Sacks reach a roller conveyor a little off line, and a pair of guides leads them to the middle. Each guide is this part, mounted at a slight angle.

From the rear mounting point, along the guide:
- At 0 it lies on a flat plate with an M6 thread, and pivots there when the width is set.
- At 757 a bracket reaches over it from outside, its underside 30 above the plate. An M6 screw comes down through the bracket, in a slot that lets the guide move 15 in or out. The bracket is 5 thick and, at mid-setting, ends 25 past the screw on the sacks' side.
- Guiding must go on at least 80 past that second point.
- The rollers' tops are 15 below the plate, and nothing may hang down onto them.
- A sack may push sideways with 400 N midway, and slides along the face all day. The face must not snag woven cloth or rust.
- 120 a year, in two-guide sets.

This is a beam on two supports, with one smooth face. A solid 6061 bar, 20 wide and 30 high, fills the height between plate and bracket. At 400 N in the middle of 757 mm the moment is 76 Nm and the stress 38 MPa; the bar gives 2.6 mm, which a sack won't notice.

Flat bar needs only sawing, to 872 mm, drilling in a jig and rounding of its edges. Left square, a sawn end would snag the cloth as a sack comes on or slides off. So before anodising, the upright edges at both ends are rounded to 5 mm, and all edges round the top and the underside to 1 mm. It runs 15 past the pivot and 100 past the bracket. The pivot is a plain 6.6 mm hole right through, so the screw clamps the bar to the plate. At the other end an M6 thread goes 15 deep from the top and doesn't come out underneath. Both holes lie on the centreline and run vertically, so no screw breaks the sliding face. The bracket still spoils it: at mid-setting it ends 25 past the screw and the face lies only 10 past, so 15 of strip stands out over the face and will catch the sacks. Its designer is asked for a cut at fitting: once the width is set, the bracket is cut back flush with the face, by 15 at mid-setting, its edges are rounded and the bare steel is painted; that opens the end of its slot, but the tightened screw still clamps the bar. The cut also uses up the setting: a guide moved out later needs another cut, and one moved more than 5 further in needs a new bracket, as the screw's head starts to run off the strip. So the width must be tried with the sacks themselves before anything is cut. Anodising keeps that face hard and clean. The same bar fits both sides.

CAD program (build123d, mm):

```python
"""Side guide."""

import math
from functools import cache
from build123d import *

UP = (0, 0, 1)
DOWN = (0, 0, -1)
ORIGIN = (0, 0, 0)
PITCH = {4: 0.7, 5: 0.8, 6: 1, 8: 1.25, 10: 1.5, 12: 1.75, 16: 2}
CLEAR = {4: 4.5, 5: 5.5, 6: 6.6, 8: 9, 10: 11, 12: 13.5, 16: 17.5}
COLUMN_X = 2620
ROLLERS = 14
ROLLER_PITCH = 127
ROLLER_X = [COLUMN_X + (k - 2) * ROLLER_PITCH for k in range(ROLLERS)]
SIDE_GUIDE, GUIDE_X, GUIDE_MOUTH, GUIDE_THROAT, GUIDE_OVER = (20, 30), (ROLLER_X[8] + ROLLER_PITCH / 2, 4200), 340, 278, (100, 15)  # they lead the sack onto the line midway between them


def facing(point, way):
    return Plane(point, z_dir=way).location


def both(size):
    return -size / 2, size / 2


def block(x, y, z, mode=Mode.ADD):
    """A box between three pairs of limits."""
    with Locations((min(x), min(y), min(z))):
        Box(*(abs(b - a) for a, b in (x, y, z)), align=Align.MIN, mode=mode)


def rounds(points, way, d, length, mode=Mode.ADD):
    with Locations(*[facing(p, way) for p in points]):
        Cylinder(d / 2, length, align=(Align.CENTER, Align.CENTER, Align.MIN), mode=mode)


def holes(points, way, d, depth):
    rounds(points, way, d, depth, Mode.SUBTRACT)


def blind_threads(points, way, d, depth):
    """Tapped to depth, drilled four pitches further."""
    holes(points, way, d, depth)
    holes(points, way, d - PITCH[d], depth + 4 * PITCH[d])


GUIDE_SPAN = math.hypot(GUIDE_X[1] - GUIDE_X[0], GUIDE_MOUTH - GUIDE_THROAT)
GUIDE_END_R, GUIDE_EDGE_R = 5, 1  # upright edges at its ends, and all edges round its top and underside, so that woven cloth doesn't snag


@cache
def make_side_guide():
    with BuildPart() as bar:  # x from its pivot, z from the plate that it lies on there
        block((-GUIDE_OVER[1], GUIDE_SPAN + GUIDE_OVER[0]), both(SIDE_GUIDE[0]), (0, SIDE_GUIDE[1]))
        fillet(bar.edges().filter_by(Axis.Z), GUIDE_END_R)
        fillet(bar.faces().filter_by(Axis.Z).edges(), GUIDE_EDGE_R)
        holes([ORIGIN], UP, CLEAR[6], SIDE_GUIDE[1])
        blind_threads([(GUIDE_SPAN, 0, SIDE_GUIDE[1])], DOWN, 6, 15)
    return bar.part


result = make_side_guide()
```
